A bench-top wet tile saw needs a reservoir that also carries its frame; 3,000 are needed a year. Measure from the frame's centre at bench level, x along the saw. The frame is a 13 mm tube loop, 715 x 449 mm outside, with its axis 100 mm up. On the -y side a covered post reaches y = -240 between x = -257 and -189. Below it a 20 mm square leg stands at (-235, -223) on a 22 mm wide bar, whose underside is 12 mm up and needs support. A 3 mm thick brace at y = -218 slopes from the leg up to the tube, which it meets as far out as x = -317. The tray takes 16 kg of saw plus a 250 N leaning hand, and abrasive slurry. Water must cover a pump intake reaching 66 mm up; the pump's body stands on the floor, 12 mm up, between x = -301 and -247 and between y = -75 and 7. It must collect grit, drain without tipping and stay within 850 x 550 mm. A rubber plug, pushed in from above, shuts a 20 mm drain hole in a 3 mm floor and reaches 4 mm below it.

The tray must be watertight, tough and cheap to repeat, so it is one injection moulding in PP, with 3 mm walls and 1 degree of draft.

A ledge 93.5 mm up carries the tube with about 1.5 mm of play, and more beside the post. The wall rises to 122 mm, above the tube and well above the water. The floor's upper face is at 12 mm and supports the bar.

The main well's side slopes in from 218 mm, but the leg reaches 233 mm. A separate pocket makes room for it, and the rim bulges 17 mm along that part only, so the rest of the tray stays narrower.

Five feet reach 9 mm below the floor and stand on the bench, the smallest of them under the leg. Each is a 2 mm rib round an oblong, open below, so the floor runs on level above them and into the pocket. If all 407 N of saw and hand came on the smallest foot, its rib would bear less than 2 MPa. Four feet hollow from above, and a pocket as deep, would keep about 0.3 L of water and grit below the drain: 0.09 L in each of the two longer feet, 0.05 L in each of the two shorter ones and 0.03 L in the pocket.

A shallow diamond in the middle of the floor stands 3 mm proud. The 20 mm drain hole is in the flat floor and nothing inside lies below it, so the tray empties without tipping, but for the film that a flat floor keeps. Grit settles on the floor, where 0.3 L of it lies less than 2 mm deep, well under the pump's intake. What doesn't wash out through the drain is wiped up.

CAD program (CadQuery, mm):

```python
"""Tray."""

from math import hypot, radians, tan
import cadquery as cq

DRAFT = 1
TRAY_L, TRAY_W, TRAY_H, TRAY_WALL, BULGE = 730, 464, 122, 3, 17
LEDGE_Z, FLOOR_Z = 93.5, 9
FEET = [(-190, 130, 140, 174), (-190, 130, -174, -140), (-252, -220, -92, 92), (270, 302, -92, 92), (-252, -220, -232, -192)]  # the last is under the leg
FOOT_T = 2
DRAIN, DRAIN_D = (215, -65), 20
STRAP_Z = FLOOR_Z + TRAY_WALL
Z = cq.Vector(0, 0, 1)


def outline(corners, z):
    """A polygon of corners (x, y), or (x, y, radius) where they are rounded, at a level."""
    points = [c[:2] for c in corners]
    sketch = cq.Sketch().polygon([*points, points[0]])
    for x, y, r in (c for c in corners if len(c) == 3):
        sketch = sketch.vertices(cq.selectors.NearestToPointSelector((x, y, 0))).fillet(r).reset()
    return sketch.moved(cq.Location((0, 0, z)))


def beside(corners, by):
    """The corners of a closed or open line, moved to its left; each with the way that it turns."""
    points, moved = [cq.Vector(*c[:2]) for c in corners], []
    ways = [(b - a).normalized() for a, b in zip(points, points[1:])]
    for p, a, b in zip(points, ways[:1] + ways, ways + ways[-1:]):
        q = p + Z.cross(a + b) * (by / (1 + a.dot(b)))
        moved.append((q.x, q.y, 1 if a.cross(b).z > 0 else -1))
    return moved


def inset(corners, by):
    """An anticlockwise outline, drawn in by so much."""
    moved = beside([corners[-1], *corners, corners[0]], by)[1:-1]
    return [(x, y, *(max(r - turn * by, 0.5) for r in c[2:])) for (x, y, turn), c in zip(moved, corners)]


def oblong(x0, x1, y0, y1):
    return [(x0, y0), (x1, y0), (x1, y1), (x0, y1)]


def prism(corners, start, end, taper):
    """An outline drawn from one level to another; an anticlockwise one narrows by taper."""
    narrowed = inset(corners, abs(end - start) * tan(radians(taper)))
    return cq.Workplane("XY").placeSketch(outline(corners, start), outline(narrowed, end)).loft(ruled=True)


def hopper(top, bottom, z0, r, wall):
    """A well with sloping sides (x0, x1, y0, y1) under the ledge; with wall, its inside."""
    z1 = LEDGE_Z - TRAY_WALL
    rates = [(t - b) / (z1 - z0) for t, b in zip(top, bottom)]
    sections = []
    for sides, z in ((bottom, z0), (top, z1)):
        inner = [v + wall * (k - s * hypot(1, k)) for v, k, s in zip(sides, rates, (-1, 1, -1, 1))]
        sections.append(outline(oblong(*inner), z + wall))
    return cq.Workplane("XY").placeSketch(*sections).loft(ruled=True).edges("not >Z").fillet(r - wall)


def tray_form(wall):
    x, y = TRAY_L / 2, TRAY_W / 2
    rim = [(-x, -y - BULGE, 14), (-110 - BULGE, -y - BULGE, 14), (-110, -y, 8), (x, -y, 14), (x, y, 14), (-x, y, 14)]
    diamond = [(-215, 0, 24), (-35, -78, 24), (145, 0, 24), (-35, 78, 24)]
    form = (
        prism(inset(rim, wall), TRAY_H, TRAY_H - 10 + wall, taper=DRAFT)
        .union(prism(inset(rim, wall + 2.5), TRAY_H, LEDGE_Z - TRAY_WALL + wall, taper=DRAFT))
        .union(hopper((-347, 347, -218, 218), (-275, 165, -198, 198), FLOOR_Z, 10, wall))
        .union(hopper((-350, 350, -120, 120), (-326, 326, -106, 106), FLOOR_Z, 14, wall))  # trough along the middle
        .union(hopper((-342, -138, -244, -170), (-260, -208, -240, -180), FLOOR_Z, 5, wall))  # pocket for the post, level with the floor
    )
    return form.cut(prism(inset(diamond, -wall), FLOOR_Z, FLOOR_Z + 3 + wall, taper=5))


def foot_rib(sides):
    """A rib round an oblong under the floor; it is open below, so that no water stands in it."""
    corners = [(x, y, 5) for x, y in oblong(*sides)]
    return prism(corners, FLOOR_Z, 0, taper=DRAFT).cut(prism(inset(corners, FOOT_T), 0, FLOOR_Z, taper=DRAFT))


drain = cq.Workplane("XY", origin=(*DRAIN, STRAP_Z)).circle(DRAIN_D / 2).extrude(-TRAY_WALL)
tray = tray_form(0).cut(tray_form(TRAY_WALL)).cut(drain)
for foot in FEET:
    tray = tray.union(foot_rib(foot))

result = tray
```
